- Carries one end of a removable work shelf along the front of a round cook chamber.
- Measured from the chamber's axis: the shell's outside radius is 305 mm. The shelf's two long frame bars, 6 mm thick and 15 mm high, run parallel to the axis, with centres 323 and 603 mm in front of it and lower edges 65 mm below it.
- The shelf lifts off without tools, yet must not slide forward when bumped. Nothing may stand above the frame's top.
- Load: 20 kg of plates plus a 4 kg shelf. Take all 240 N on one bracket, at the front bar.
- Warm shell, rain, grease.
- Two per smoker, so 600 a year.

Lift-off without tools suggests notches. The bracket is an upright plate of 6 mm S235 with two notches in its top edge, 8 mm wide for the 6 mm bars and 10 mm deep. The bars drop in and can't slide forward, and their upper 5 mm stays above the bracket.

The inner end is cut to the shell's 305 mm radius and welded along it. There the plate is 133 mm high, because the bending is greatest at the root: 240 N x 363 mm / 17,700 mm³ = 5 MPa. Strength would allow much less; the height gives a long weld and spreads the load over the chamber's wall. The lower edge then rises to a 28 mm nose, 10 mm beyond the shelf, which leaves room for the cook's legs.

Laser cutting makes the curve, notches and outline in one pass. There are no bends, and the same piece serves both ends.

The part in CadQuery (millimetres):

```python
"""Shelf bracket.

The origin lies midway between the shelf's long bars, level with their lower edges:
463 mm in front of the chamber's axis and 65 mm below it. x points to the front, y up.
"""

import cadquery as cq

PLATE = 6
R = 305
CHAMBER_Z = 915
FRAME_T = 6
FRAME_H = 15
TABLE_Y = (320, 606)
TABLE_Z = 850
TABLE_ROOT = 123
TABLE_NOSE = 18
NOTCH_W = 8
NOTCH_H = 10
TABLE_W, TABLE_MID = TABLE_Y[1] - TABLE_Y[0], sum(TABLE_Y) / 2

tip = TABLE_W / 2 + NOTCH_H
notch_x = (TABLE_W - FRAME_T) / 2

notches = (
    cq.Workplane("XY")
    .pushPoints([(-notch_x, FRAME_H / 2), (notch_x, FRAME_H / 2)])
    .rect(NOTCH_W, FRAME_H)
    .extrude(PLATE)
)
chamber = (
    cq.Workplane("XY")
    .center(-TABLE_MID, CHAMBER_Z - TABLE_Z)
    .circle(R)
    .extrude(PLATE)
)
bracket = (
    cq.Workplane("XY")
    .polyline([
        (-TABLE_MID, NOTCH_H),
        (-TABLE_MID, -TABLE_ROOT),
        (R - TABLE_MID, -TABLE_ROOT),
        (tip, -TABLE_NOSE),
        (tip, NOTCH_H),
    ])
    .close()
    .extrude(PLATE)
    .cut(notches)
    .cut(chamber)
)

result = bracket
```
